Design the plate that closes the underside of a robot's base and carries its two circuit boards. The base stands directly on a flat pedestal, so nothing may project below it.

All positions are from the base's centre. The underside has a round recess, 156 mm across and 9 mm deep, with a 128 mm opening in its floor. Six M4 threads lie on a 142 mm circle, the first at 30°. A 1 mm gasket sits in the recess and is squeezed to 0.85 mm.

The boards are 86 × 42 mm, centred at y = +22 and −22. Each stands on four bought hexagon posts, 7 mm high with M3 studs 5 mm long, at x = ±36 and 16 mm either side of the board's middle. Coolant can creep under the base, and a burst hose can put 0.1 bar inside. Quantity: 450 a year.

Height decides this one. Of the 9 mm recess the gasket takes 0.85 and the plate 5, which leaves 3.15 mm. A button-head M4 screw is 2.2 mm high, so it stays about 1 mm clear of the pedestal.

Five millimetres also suits the posts: their 5 mm studs fill the thickness, and M3 gets ten turns of thread. The eight threads go right through, so they need sealing at assembly.

The plate is a plain disc, 154 mm across, which leaves 1 mm all round in the recess. It is laser-cut from 5052 sheet, drilled, tapped and anodised against coolant. At 0.1 bar the area within the gasket is pushed with about 165 N, little for six screws. Their real work is to squeeze the gasket, and they stand 71 mm apart for that.

CAD program (build123d, mm):

```python
"""Floor plate."""

import math
from dataclasses import dataclass
from functools import cache
from build123d import *

BASE_TOP = 169
PITCH = {2.5: 0.45, 3: 0.5, 4: 0.7, 5: 0.8, 6: 1, 8: 1.25}
CLEARANCE = {2.5: 2.9, 3: 3.4, 4: 4.5, 5: 5.5, 6: 6.6, 8: 9, 12: 13.5}


def polar(radius, angles):
    return [(radius * math.cos(math.radians(a)), radius * math.sin(math.radians(a))) for a in angles]


def spread(count, start=None):
    """Even angles round a circle, half a step off zero unless a start is given."""
    return [(180 / count if start is None else start) + 360 * k / count for k in range(count)]


def corners(x, y, centre=(0, 0)):
    return [(centre[0] + i * x, centre[1] + j * y) for i, j in ((1, 1), (-1, 1), (-1, -1), (1, -1))]


def facing(way, at):
    """The plane that looks along an axis, at that coordinate."""
    normal = Vector(*(int(way[0] + "1") * (way[1] == axis) for axis in "XYZ"))
    across = {"+X": (0, 1, 0), "-X": (0, -1, 0), "+Y": (-1, 0, 0)}.get(way, (1, 0, 0))
    return Plane(normal * (at * int(way[0] + "1")), x_dir=across, z_dir=normal)


def outline(points, plane=Plane.XY, radius=0):
    """A face through the points; a third number, or radius, rounds that corner."""
    with BuildSketch(plane, mode=Mode.PRIVATE) as sketch:
        Polygon(*[p[:2] for p in points], align=None)
        for x, y, *own in points:
            if own or radius:
                fillet(sketch.vertices().sort_by_distance((x, y, 0))[0], own[0] if own else radius)
    return sketch.sketch


def lathe(points, plane=Plane.XY, mode=Mode.ADD):
    """Revolves a half section of (diameter, height) about the plane's normal."""
    half = outline([(d / 2, *rest) for d, *rest in points], Plane(plane.origin, x_dir=plane.x_dir, z_dir=-plane.y_dir))
    return revolve(half, Axis(plane.origin, plane.z_dir), mode=mode)


def remove(*solids):
    add(list(solids), mode=Mode.SUBTRACT)


@dataclass
class Holes:
    """Like holes that go down from a plane. A thread is drawn plain, with its drilled end below it."""
    plane: Plane
    spots: list
    d: float
    depth: float
    kind: str = "plain"  # plain, tapped, reamed or flat
    through: bool = False
    above: float = 0  # metal that stands over the plane
    sink: float = 0  # diameter of a countersink
    fine: float = 0  # a fine pitch

    @property
    def pitch(self):
        return self.fine or PITCH[self.d]

    @property
    def drill(self):
        return self.d - self.pitch if self.kind == "tapped" else self.d - 0.2 * (self.kind == "reamed")

    @property
    def drill_depth(self):
        return self.depth + (0 if self.through else 2 * self.pitch if self.kind == "tapped" else 0.5 * (self.kind == "reamed"))

    def seats(self, depth=0):
        """Where the screws sit."""
        return [self.plane.location * Pos(x, y, -depth) for x, y in self.spots]

    def reversed(self):
        """The same through holes, from their other end."""
        plane = Plane(self.plane.offset(-self.depth).origin, x_dir=self.plane.x_dir, z_dir=-self.plane.z_dir)
        return Holes(plane, [(x, -y) for x, y in self.spots], self.d, self.depth, through=True)

    def solids(self):
        mouth = [(self.sink, 0), (self.d, (self.d - self.sink) / 2)] if self.sink else [(self.d, self.above)]
        points = [(0, self.above), *mouth, (self.d, -self.depth)]
        if self.drill_depth > self.depth:
            points += [(self.drill, -self.depth), (self.drill, -self.drill_depth)]
        points.append((0, -self.drill_depth - (0 if self.through or self.kind == "flat" else 0.3 * self.drill)))
        with BuildPart(mode=Mode.PRIVATE) as hole:
            lathe(points)
        return [hole.part.solid().moved(seat) for seat in self.seats()]


def drill(*tables):
    for holes in tables:
        remove(*holes.solids())


def radial(place, radius, angle, height, *sizes, **more):
    """One hole that points at the z axis of a place."""
    return Holes(Plane(place * Rot(0, 0, angle) * facing("+X", radius).location), [(0, height)], *sizes, **more)


EARTH_BOLT = (4, 8)


def earth_hole(plane, spot):
    return Holes(plane, [spot], EARTH_BOLT[0], EARTH_BOLT[1] + 2, "tapped")


def zero_mark(place, radius, angle, height):
    """Each joint has such a hole on both sides of its seam. A two-pin gauge enters both at the joint's zero, and the encoder is set there."""
    return radial(place, radius, angle, height, 3, 2.5, above=2)


BASE_D = (168, 176)  # at the floor, at the top
FOOT_CIRCLE = 212
FOOT_HEIGHT = 22
FOOT_SEAT = 17
PORCH = (-100, 54, 140)  # the connector box: its face, half width and height
PANEL_MIDDLE = 75
FLOOR_RECESS = (156, 9)
PANEL = facing("-X", PORCH[0])
PANEL_SCREWS = [(47 * i, PANEL_MIDDLE + 52 * j) for i in (-1, 0, 1) for j in (-1, 0, 1) if i or j]
BASE_EARTH = (32, 26)  # under the window, behind the connector plate
BASE_LEDGE = ([(*p, 5.3) for p in corners(6, 11, (BASE_EARTH[0], BASE_EARTH[1] + 5.5))], 7)  # outline and depth
BASE_HOLES = {
    "feet": Holes(Plane.XY.offset(FOOT_SEAT), polar(FOOT_CIRCLE / 2, spread(3, 0)), CLEARANCE[12], FOOT_SEAT, through=True),
    "washers": Holes(Plane.XY.offset(FOOT_HEIGHT + 1), polar(FOOT_CIRCLE / 2, spread(3, 0)), 25, FOOT_HEIGHT + 1 - FOOT_SEAT, "flat"),
    "floor": Holes(facing("-Z", FLOOR_RECESS[1]), polar(71, spread(6)), 4, 8, "tapped"),
    "panel": Holes(PANEL, PANEL_SCREWS, 4, 8, "tapped"),
    "earth": earth_hole(PANEL.offset(-BASE_LEDGE[1]), BASE_EARTH),
    "pins": Holes(facing("-Z", 0), polar(88, (120, 240)), 8, 10, "reamed"),  # 8 H7, for the pedestal's two locating pins
    "zero": zero_mark(Location(), BASE_D[1] / 2, 100, BASE_TOP - 12),
}
PORT_MIDDLE = 250
PORT_SCREWS = corners(21, 32, (0, PORT_MIDDLE))
PLATE = 5
BOARD_SCREWS = corners(36, 16)
BOARD_PLACES = (22, -22)
FLOOR_POSTS = Holes(Plane.XY.offset(PLATE), [(x, y + middle) for middle in BOARD_PLACES for x, y in BOARD_SCREWS], 3, PLATE, "tapped", through=True)
PLATE_HOLES = {name: Holes(Plane.XY.offset(PLATE), spots, CLEARANCE[4], PLATE, through=True)
               for name, spots in (("floor", BASE_HOLES["floor"].spots), ("panel", PANEL_SCREWS), ("port", PORT_SCREWS))}


@cache
def make_floor_plate():
    with BuildPart() as plate:
        with BuildSketch():
            Circle(FLOOR_RECESS[0] / 2 - 1)
        extrude(amount=PLATE)
        drill(PLATE_HOLES["floor"], FLOOR_POSTS)
    return plate.part


result = make_floor_plate()
```
